A direct-drive joint needs its hollow output shaft. The same shaft serves two joints of a portable turntable, 100 a year. Depths are from its output face.

- Lip seal for a 98 mm shaft, at 5 to 8.5 mm.
- Crossed roller bearing, bore 80 mm, at 9.5 to 25.5 mm; its outer ring starts at about 99 mm diameter. An M78 x 1 nut, 6.5 mm thick, holds it.
- Motor rotor, bore 72 mm, at 32.5 to 58.5 mm, air gap 0.6 mm, clocked by a 3 mm pin at 52.5 mm. An M72 x 1 nut, 3 mm thick, clamps it.
- Encoder disc on the rear face at 62 mm: hub 57.95 mm, four M3 on 65 mm.
- Output, one joint: eight M4 on 86 mm, the first 22.5° from the dowel. The other: six M5 on 56 mm, at 45, 90 and 135° to each side of the dowel. Both have a 43.95 mm pilot, 3 mm long, and a 4 mm dowel 28 mm from the axis.
- A slip ring with a 37 mm flange must pass through. In the joint with the M5 screws, a cam shaft's 43 mm flange sits in the bore, at 3 to 9 mm.
- 8 N m torque, 90 N m tilting moment. Portable, so weight counts.

Seal, bearing, rotor and encoder must share one axis, with only 0.6 mm of air gap. So the seal track, both seats, both threads and the bore, whose rear end centres the encoder, are turned in one chucking. 7075 weighs about 0.8 kg less than steel here, and hard anodising gives the lip a hard track. The price is that the shaft grows more than the steel bearing ring when hot.

Diameters step down from the front: 98 for the seal, a 92 mm shoulder that stays clear of the outer ring, 79.99 for the bearing, M78, then 71.97 for the rotor. Bearing, rotor and both nuts go on from behind. The rotor stops against the step below the M78 thread.

The bore is 44 mm for the first 18.5 mm and 58 mm behind. The thick front is needed because the M5 holes lie 28 mm from the axis, where the wider bore would leave no metal. The turned wall is thinnest at the undercut before the M72 thread, with 6 mm. Both output patterns are drilled in every shaft, so one piece serves both joints.

The model, in FreeCAD:

```python
"""Drive shaft. The output face looks up and lies at z = 2.5; depths count down from it."""

import math
import FreeCAD as App
import Part
from FreeCAD import Vector

PITCH = {2: 0.4, 2.5: 0.45, 3: 0.5, 4: 0.7, 5: 0.8, 8: 1}  # M8 is the fine thread
SEAT = 0.01  # the journal is this much under the bearing's bore
ROTOR_PLAY = 0.03
LEAD = 0.5
DOWEL_TIGHT = 3.98
DOWEL_IN = 7
PEG_L = 8
PEG_TIGHT = 2.98
BEARING_D = 80
BEARING_B = 16
MOTOR_STACK = 25
MOTOR_BORE = 72
MOTOR_OVERHANG = 0.5
GLAND_T = 7
SHAFT_D, SHAFT_FACE, SHAFT_BORE, SHAFT_HOLLOW, SHAFT_WEB, SHAFT_SHOULDER = 98, 2.5, 44, 58, -16, 92
BEARING_TOP = -GLAND_T
BEARING_Z = BEARING_TOP - BEARING_B
NUT_THREAD = 78
NUT_PITCH = 1
STACK_TOP, SHAFT_END = -30.5, -59.5
STACK_Z = STACK_TOP - MOTOR_STACK
ROTOR_TOP, ROTOR_END = STACK_TOP + MOTOR_OVERHANG, STACK_Z - MOTOR_OVERHANG
PEG_ANGLE = 90
PEG_Z = -50
DISC_PCD = 65
YOKE_PCD, TRUNNION_PCD = 86, 56
TRUNNION_ANGLES = (0, 45, 135, 180, 225, 315)
DOWEL_AT = (0, -TRUNNION_PCD / 2)


def polar(r, angle):
    return r * math.cos(math.radians(angle)), r * math.sin(math.radians(angle))


def circle_of(pcd, count, start=0):
    return [polar(pcd / 2, start + k * 360 / count) for k in range(count)]


def on_face(points, z, down=False):
    """Places on a face at height z that looks up, or down: each a point and the way into the part."""
    return [(Vector(x, y, z), Vector(0, 0, 1 if down else -1)) for x, y in points]


def radial(r, angle, z):
    """A place on a round wall: a point and the way inward."""
    x, y = polar(r, angle)
    return Vector(x, y, z), Vector(-x, -y, 0)


YOKE_SCREWS = circle_of(YOKE_PCD, 8, 22.5)
DISC_SCREWS = circle_of(DISC_PCD, 4, 45)
TRUNNION_SCREWS = [polar(TRUNNION_PCD / 2, angle) for angle in TRUNNION_ANGLES]
TAP_DISC = (3, 7)
TAP_YOKE = (4, 6.6)
TAP_TRUNNION = (5, 10)
DOWEL_DEEP = DOWEL_IN + 1


def drilled(shape, places, d, depth):
    return shape.cut([Part.makeCylinder(d / 2, depth, point, way) for point, way in places])


def tapped(shape, places, d, depth):
    """Threaded holes; the tap drill goes two pitches deeper."""
    shape = drilled(shape, places, d, depth)
    return drilled(shape, places, d - PITCH[d], depth + 2 * PITCH[d])


def section(*corners):
    """Half section of a turned piece from corners (diameter, z) or (diameter, z, chamfer), as points in the XZ plane."""
    points, spots = [], [Vector(c[0] / 2, 0, c[1]) for c in corners]
    for k, corner in enumerate(corners):
        ways = [(spots[(k + s) % len(spots)] - spots[k]).normalize() * corner[2] for s in (-1, 1)] if len(corner) > 2 else [Vector()]
        points += [spots[k] + way for way in ways]
    return points


def turned(points):
    half = Part.Face(Part.makePolygon(points + points[:1]))
    return half.revolve(Vector(0, 0, 0), Vector(0, 0, 1), 360)


NUT_RELIEF = (BEARING_Z + LEAD, BEARING_Z + LEAD - 2 * NUT_PITCH, NUT_THREAD - 2 * NUT_PITCH)  # from, to, diameter
ROTOR_RELIEF = (ROTOR_END + LEAD + 2 * NUT_PITCH, ROTOR_END + LEAD, MOTOR_BORE - 2 * NUT_PITCH)
ROTOR_SEAT_D = MOTOR_BORE - ROTOR_PLAY
SHAFT_SECTION = section(
    (SHAFT_D, SHAFT_FACE, 2 * LEAD), (SHAFT_D, BEARING_TOP + LEAD), (SHAFT_SHOULDER, BEARING_TOP + LEAD), (SHAFT_SHOULDER, BEARING_TOP),
    (BEARING_D - SEAT, BEARING_TOP), (BEARING_D - SEAT, NUT_RELIEF[0], LEAD), (NUT_RELIEF[2], NUT_RELIEF[0]), (NUT_RELIEF[2], NUT_RELIEF[1]),
    (NUT_THREAD, NUT_RELIEF[1]), (NUT_THREAD, ROTOR_TOP, LEAD), (ROTOR_SEAT_D, ROTOR_TOP), (ROTOR_SEAT_D, ROTOR_RELIEF[0]),
    (ROTOR_RELIEF[2], ROTOR_RELIEF[0]), (ROTOR_RELIEF[2], ROTOR_RELIEF[1]), (ROTOR_SEAT_D, ROTOR_RELIEF[1]), (ROTOR_SEAT_D, SHAFT_END, LEAD),
    (SHAFT_HOLLOW, SHAFT_END, LEAD), (SHAFT_HOLLOW, SHAFT_WEB), (SHAFT_BORE, SHAFT_WEB, LEAD), (SHAFT_BORE, SHAFT_FACE, LEAD))
ROTOR_PEG = radial(MOTOR_BORE / 2, PEG_ANGLE, PEG_Z)

shaft = turned(SHAFT_SECTION)
shaft = tapped(shaft, on_face(YOKE_SCREWS, SHAFT_FACE), *TAP_YOKE)
shaft = tapped(shaft, on_face(TRUNNION_SCREWS, SHAFT_FACE), *TAP_TRUNNION)
shaft = drilled(shaft, on_face([DOWEL_AT], SHAFT_FACE), DOWEL_TIGHT, DOWEL_DEEP)
shaft = tapped(shaft, on_face(DISC_SCREWS, SHAFT_END, down=True), *TAP_DISC)
shaft = drilled(shaft, [ROTOR_PEG], PEG_TIGHT, PEG_L)

result = shaft
Part.show(result)
```
